- Joins a leg tube to its foot and carries a ring that swivels with the wearer's shoe.
- Datum: the tube's lower end, heights upward. The tube is 28 mm outside and 24 mm inside, with a 4 mm cross hole at 10 mm.
- Swivel ring: 12 mm high, from −17.15 to −5.15 mm, with a 12 mm bush. Its top has two opposite slots, 4.4 mm wide and 3.7 mm deep, on a 10.5 mm radius. They must limit the swivel to 30 degrees each way.
- Foot plate: tapped M10 × 1.5, from −30 to −17.3 mm. It also retains the ring.
- A yoke can strike the tube's outside between 20 and 23 mm; the 2 mm wall needs backing there.
- Load: 600 N from the floor at −38 mm, of which up to 290 N acts square to the tube.
- Grit and wet floors. 100 a year.

Everything sits on one axis, so the fitting is turned.

A 23.8 mm plug enters the tube and runs up 25 mm, far enough to back the wall where the yoke strikes. It is bored out to 20 mm for lightness and cross-drilled 4 mm for a pin. A 28 mm collar takes the tube's end thrust.

Below it, an 11.95 mm journal, 12.3 mm long, gives the 12 mm ring 0.3 mm of end play once the plate is screwed up to its shoulder. Two 3.97 mm holes in the collar take pressed 4 mm dowels, which run in the ring's slots.

The weakest section is the 7.8 mm thread relief. It bends under 290 N × 20.7 mm = 6 N m, or 129 MPa, plus about 11 MPa of thrust. 7075 carries that with a factor above three. Hard anodising protects the journal from grit.

CAD program (CadQuery, mm):

```python
"""Foot fitting."""

import cadquery as cq

DOWEL_GRIP = 0.03
LEAD_IN = 0.5
M10_RELIEF = (7.8, 2.65)
TUBE_D = 28
TUBE_WALL = 2
STOP_PIN_D = 4
PLUG_L, PLUG_PIN_Z, JOURNAL_D, JOURNAL_Z, FOOT_THREAD = 25, 10, 12, (-17.3, -5), 10  # the plug backs the tube where the yoke lands
PLATE_Z = (-30, -24)
SWIVEL_HOLE_Z = 0.5
SWIVEL_PIN_D = 4
SWIVEL_PIN_R = 10.5
C = LEAD_IN


def steps(*runs):
    """Diameters (d, z0, z1), one after the other."""
    return [(d / 2, z) for d, z0, z1 in runs for z in (z0, z1)]


PLUG_D = TUBE_D - 2 * TUBE_WALL - 0.2
FOOT_FITTING = [
    (0, PLATE_Z[0]),
    (FOOT_THREAD / 2 - 1, PLATE_Z[0]),
    *steps(
        (FOOT_THREAD, PLATE_Z[0] + 1, JOURNAL_Z[0] - M10_RELIEF[1]),
        (M10_RELIEF[0], JOURNAL_Z[0] - M10_RELIEF[1], JOURNAL_Z[0]),
        (JOURNAL_D - 0.05, *JOURNAL_Z),
        (TUBE_D, JOURNAL_Z[1], 0),
        (PLUG_D, 0, PLUG_L - C),
    ),
    (PLUG_D / 2 - C, PLUG_L),
    *steps((20, PLUG_L, 2)),
    (0, 2),
]

SIDES = (-1, 1)

fitting = cq.Workplane("XZ").polyline(FOOT_FITTING).close().revolve(360, (0, 0), (0, 1))

stop_pin_hole = (
    cq.Workplane("XZ", origin=(0, 0, PLUG_PIN_Z))
    .circle(STOP_PIN_D / 2)
    .extrude(TUBE_D, both=True)
)
swivel_pin_holes = (
    cq.Workplane("XY", origin=(0, 0, JOURNAL_Z[1]))
    .pushPoints([(side * SWIVEL_PIN_R, 0) for side in SIDES])
    .circle((SWIVEL_PIN_D - DOWEL_GRIP) / 2)
    .extrude(SWIVEL_HOLE_Z - JOURNAL_Z[1])
)

result = fitting.cut(stop_pin_hole).cut(swivel_pin_holes)
```
